This is the front half of a hand-tilted camera housing under a small drone's nose. The origin lies on the tilt axis, with x along it, y up and z ahead.

- Camera module: 8 × 8 mm from z 0.6 to 3.3, then a 6 mm lens barrel to z 7.3. It must sit square, and the rear half presses it forward.
- Rear half: 18 × 12 mm outline with 2.5 mm corners, meeting this part at z 0. Its 1.4 mm screws come through at (±6.2, −3.2) and reach z 3.
- Bearings: 3.2 mm bores in two cheeks, from x ±9.8 to ±11.6.
- A rubber ring of 3 mm bore and 1 mm cord sits at each side and must be squeezed to 0.8 mm against the cheek for friction.
- Tilt: 45°, by finger.
- Needed: 300,000 a year.

Splitting the housing on the tilt axis settles the tooling. Each half carries half of each 3 mm trunnion, so this ABS moulding leaves a two-part mould without slides. The trunnions reach x ±12.1, just past the cheeks. The side faces stand at x ±9, which leaves 0.8 mm for each rubber ring.

The outer wall is 1.2 mm. Inside, a round boss surrounds the lens bore and ends at z 3.3, where the module's face lands. The 6.2 mm bore centres the barrel. Four ribs reach in from the top and bottom walls and hold the module square with 0.03 mm play above and below.

Two bosses with 1.1 mm pilots, 4.6 mm deep, take the screws from behind and leave room below their tips. The front edge is rounded 1 mm, and the front face stands 0.2 mm ahead of the barrel to shield it.

CAD program (FreeCAD, mm):

```python
"""Camera front. The camera's frame lies on its tilt axis: z looks ahead, y up."""

import math
import FreeCAD as App
import Part
from FreeCAD import Vector

WALL = 1.0
DRAFT = 1
RIB_DRAFT = 0.6
PILOT_D = 1.1
PILOT_DEPTH = 4.6
BOSS_D = 3.2
RING_SQUEEZED = 0.8  # friction rings: O-rings of 1 mm cord, squeezed 20%
CAMERA_SIZE = (18, 12)
CAMERA_FRONT = 7.5
CAMERA_WALL, CAMERA_SCREWS = 1.2, [(6.2, -3.2), (-6.2, -3.2)]
SENSOR_W, SENSOR_Z, BARREL_D, SENSOR_PLAY = 8, (0.6, 3.3), 6, 0.03
TRUNNION_D = 3
FORK_X = CAMERA_SIZE[0] / 2 + RING_SQUEEZED
FORK_T = 1.8


def tan(degrees):
    return math.tan(math.radians(degrees))


def outline(x0, x1, y0, y1, z, radius=0, inset=0.0):
    """A closed wire at height z, anticlockwise round a rectangle, with round corners if it has a radius."""
    x0, x1, y0, y1 = x0 + inset, x1 - inset, y0 + inset, y1 - inset
    if not radius:
        return Part.makePolygon([Vector(x0, y0, z), Vector(x1, y0, z), Vector(x1, y1, z), Vector(x0, y1, z), Vector(x0, y0, z)])
    r = radius - inset
    centres = [(x0 + r, y0 + r, 180), (x1 - r, y0 + r, 270), (x1 - r, y1 - r, 0), (x0 + r, y1 - r, 90)]
    arcs = [Part.makeCircle(r, Vector(x, y, z), Vector(0, 0, 1), start, start + 90) for x, y, start in centres]
    edges = []
    for arc, ahead in zip(arcs, [*arcs[1:], arcs[0]]):
        edges += [arc, Part.makeLine(arc.Vertexes[-1].Point, ahead.Vertexes[0].Point)]
    return Part.Wire(edges)


def tapered(sides, z0, z1, draft, true_at, radius=0, inset=0.0):
    """The rectangle drawn from z0 to z1, narrowing by the draft on the way; it has its size at true_at."""
    slope = tan(draft) * math.copysign(1, z1 - z0)
    return Part.makeLoft([outline(*sides, z, radius, inset + (z - true_at) * slope) for z in (z0, z1)], True, True)


def rib(x0, x1, y0, y1, root, tip):
    """A drafted rib that has its size at the tip."""
    return tapered((x0, x1, *sorted((y0, y1))), root, tip, RIB_DRAFT, tip)


def boss(x, y, d, root, tip):
    """A drafted round that has its diameter at the tip."""
    height = abs(tip - root)
    return Part.makeCone(d / 2 + height * tan(RIB_DRAFT), d / 2, height, Vector(x, y, root), Vector(0, 0, tip - root))


def pin(x, y, d, z0, z1):
    return Part.makeCylinder(d / 2, z1 - z0, Vector(x, y, z0))


def both_sides(*solids):
    return [*solids, *(s.mirror(Vector(0, 0, 0), Vector(1, 0, 0)) for s in solids)]


def camera_half(depth, inset=0.0):
    w, h = (size / 2 for size in CAMERA_SIZE)
    return tapered((-w, w, -h, h), -1 if inset else 0, depth - inset, DRAFT, 0, 2.5, inset)


def trunnions():
    reach = FORK_X + FORK_T + 0.5
    r = TRUNNION_D / 2
    start, top, end = Vector(-reach, -r, 0), Vector(-reach, 0, r), Vector(-reach, r, 0)
    profile = Part.Wire([Part.Arc(start, top, end).toShape(), Part.makeLine(end, start)])
    return Part.Face(profile).extrude(Vector(2 * reach, 0, 0))


front = camera_half(CAMERA_FRONT)
front = front.makeFillet(1, [e for e in front.Edges if e.CenterOfMass.z > CAMERA_FRONT - 0.01])
front = front.fuse(trunnions()).removeSplitter()
front = front.cut(camera_half(CAMERA_FRONT, CAMERA_WALL))

bosses = [boss(0, 0, BARREL_D + 2.4, CAMERA_FRONT - WALL, SENSOR_Z[1]), *(boss(x, y, BOSS_D + 0.7, CAMERA_FRONT - WALL, 0) for x, y in CAMERA_SCREWS)]
side = SENSOR_W / 2 + SENSOR_PLAY  # four ribs hold the module square
module = rib(-side, side, -side, side, 0, SENSOR_Z[1])
stays = [rib(2.4, 2.4 + WALL, s * 2.5, s * (CAMERA_SIZE[1] - CAMERA_WALL) / 2, CAMERA_FRONT - WALL, SENSOR_Z[0]) for s in (1, -1)]
front = front.multiFuse(bosses).removeSplitter()
front = front.multiFuse(both_sides(*(stay.cut(module) for stay in stays))).removeSplitter()

for hole in [boss(0, 0, BARREL_D + 0.2, SENSOR_Z[1], CAMERA_FRONT), *(pin(x, y, PILOT_D, 0, PILOT_DEPTH) for x, y in CAMERA_SCREWS)]:
    front = front.cut(hole)

result = front.removeSplitter()
Part.show(result)
```
